A small photography drone lands on two skids. Design the bar inside each.

- A joint at the leg's foot grips the bar's middle 48 mm in a 10 mm round seat. Two pegs, 2.9 mm thick, enter it from opposite sides at mid-length, square to the bar, to keep it centred.
- A foam sleeve, 96 mm long with a 9 mm bore that stretches, is pushed on from each end up to the joint. It may creep outward by a few millimetres in use, and must still sit on the bar over its whole length.
- A drifting landing puts 35 N sideways on the middle of one sleeve, 72 mm from the bar's centre.
- Weight counts: 15 g at most.
- 4,000 a year.

The joint's seat gives 10 mm outside. The length follows from what sits on the bar: 48 mm of joint, two sleeves of 96 mm, and 5 mm left bare at each end, so that a sleeve can creep a little and still sit wholly on the bar. That makes 250 mm.

The worst bending is at the joint's end, 48 mm from the load: 35 x 48 = 1,680 N mm. A 1 mm wall has a section modulus of 58 mm³, so the stress is 29 MPa, which is modest for roll-wrapped carbon-epoxy tube. The piece weighs 11 g; in aluminium it would be 19 g, over the limit.

It is sawn from stock, and a jig drills one 3 mm hole through both walls at mid-length, 0.1 mm over the pegs. The hole lies deep inside the joint, where the seat supports the tube. The ends are brushed, since the foam must slide over them.

The model, in build123d:

```python
"""Skid tube."""

from build123d import *

TUBE_WALL = 1
SKID_D, SKID_L = 10, 250
SKID_PEG_HOLE = 3


def tube(diameter, wall, length):
    with BuildPart() as stock:
        with BuildSketch():
            Circle(diameter / 2)
            Circle(diameter / 2 - wall, mode=Mode.SUBTRACT)
        extrude(amount=length)
    return stock.part


stock = tube(SKID_D, TUBE_WALL, SKID_L)
with BuildPart() as skid:
    add(stock)
    with Locations((0, 0, SKID_L / 2)):
        Cylinder(SKID_PEG_HOLE / 2, 2 * SKID_D, rotation=(0, 90, 0), mode=Mode.SUBTRACT)

result = skid.part
```
